A small recovery winch hangs in a box on the nose of a tracked robot. We need the box's back: the piece that joins its two cheeks to the hull's front wall.

Datum is the centre of a 32 mm cable hole in that wall; its grommet has a 38 mm rim standing on the wall. M8 threads in the wall lie at ±58 mm across, at heights −48, −19 and +10; at ±155, height +14; and at ±177, heights −10 and −52. The wall is flat from −66, where it bends back under the nose, and ends at +28.

The cheeks are 15 mm thick, centred at ±80.5 mm, and their rear edges stand 8 mm ahead of the wall's plane from −92 to +26. The rope pulls straight ahead with 13 kN at height −97.5. Expect rain, mud and fire water. Yearly need: 60.

The rope pulls below every screw, so the piece tries to hinge about its top edge. I make it a flat 8 mm plate of S355, which fills most of the gap behind the cheeks and welds to them. It is laser-cut, 384 × 88 mm, with 6 mm corners.

The moment about the top edge is 13 kN × 123.5 mm = 1.6 kN·m. If only the six screws beside the cheeks work, the lowest pair takes 7.7 kN each, or 209 MPa in an M8. High-tensile screws carry that. The outer six help as far as the plate is stiff, and steady the box against a sideways pull.

All twelve holes are 9 mm, so the welded box still goes on if it has drawn a little. The middle has a 40 mm hole that clears the grommet's rim. The top edge stops 2 mm below the end of the wall.

CAD program (CadQuery, mm):

```python
"""Winch back. The brief's datum, the cable hole's centre on the wall's face, is at (0, 10, 432); ahead is -y and up is +z."""

import cadquery as cq

SIDES = (1, -1)
CLEAR = {3: 3.4, 4: 4.5, 5: 5.5, 6: 6.6, 8: 9, 10: 11, 12: 13.5, 16: 18}  # clearance holes: ISO 273 medium, save M16, which has 17.5 there
NOSE_Y = 10
BACK_T = 8

BACK_SCREWS = [(s * x, z) for s in SIDES for x, z in ((58, 384), (58, 413), (58, 442), (155, 446), (177, 422), (177, 380))]
NOSE_GROMMET = (0, 432)

result = (
    cq.Workplane("XZ", origin=(0, NOSE_Y, 0))
    .center(0, (370 + 458) / 2)
    .rect(2 * 192, 458 - 370)
    .extrude(BACK_T)
    .edges("|Y")
    .fillet(6)
    .faces("<Y")
    .workplane(origin=(0, 0, 0))
    .pushPoints(BACK_SCREWS)
    .hole(CLEAR[8])
    .faces("<Y")
    .workplane(origin=(0, 0, 0))
    .pushPoints([NOSE_GROMMET])
    .hole(40)
)
```
